A fixed-focus camera looks out through this window at the front of a toy quadcopter. The camera is bought already focused, so the window must not shift its focus. It should look like a lens from outside and survive a nose-first knock against a wall.

It is glued into a round recess 8.2 mm across and 1.0 mm deep, measured forward from the recess's floor. That floor is a ledge 0.6 mm wide; inside it there is 0.2 mm of free depth. The recess has no room for a moulding mark on the window's rim. In front there is nothing, but keep within 2 mm of the ledge so that it doesn't stand out to be scratched. We need 200,000 a year.

Knocks rule out glass and brittle acrylic, so it is clear polycarbonate, moulded between polished halves.

A domed front looks like a lens, but a dome with a flat back would also act as one. I hollow the back to cancel it. The outer radius is 16.6 mm, the inner 16.2 mm and the middle 1.08 mm thick. For no optical power the radii must differ by thickness x (n - 1) / n = 1.08 x 0.585 / 1.585 = 0.4 mm, and they do.

The disc is 8.08 mm across, to drop into the recess. A flat ring 0.6 mm wide round the hollow rests on the ledge. The dome's top stands 1.45 mm above the ledge.

The rim has one flat, 3.6 mm from the centre. The gate goes there, and what is left of it stays clear of the round recess.

The model, in OpenSCAD:

```openscad
// Lens window.

$fn = 96;

WINDOW_D = 8.2;
WINDOW_THICK = 1;
WINDOW_DOME = 0.4;
WINDOW_HOLLOW = 0.37;  // the depth of its inner face, with which the dome has no optical power
WINDOW_FLAT = WINDOW_D / 2 - 0.5;  // from the centre to a flat on the rim, at -Y, that keeps the gate's vestige off the recess's wall

r = WINDOW_D / 2 - 0.06;
land = 0.6;
eps = 0.01;

// An arc that leaves the axis level at height top and falls to height rim at radius a
function dome(a, top, rim, steps = 24) =
    let (h = top - rim, R = (a * a + h * h) / (2 * h), sweep = asin(a / R))
    [for (i = [0 : steps]) let (t = sweep * i / steps) [R * sin(t), top - R * (1 - cos(t))]];

module window() {
    inner = dome(r - land, WINDOW_HOLLOW, 0);
    outer = dome(r, WINDOW_DOME + WINDOW_THICK + 0.05, WINDOW_THICK - 0.05);
    difference() {
        rotate_extrude()
            polygon(concat(inner, [[r, 0]], [for (i = [len(outer) - 1 : -1 : 0]) outer[i]]));
        translate([-WINDOW_D / 2, -WINDOW_FLAT - WINDOW_D, -eps])
            cube([WINDOW_D, WINDOW_D, WINDOW_THICK + WINDOW_DOME + 1]);
    }
}

window();
```
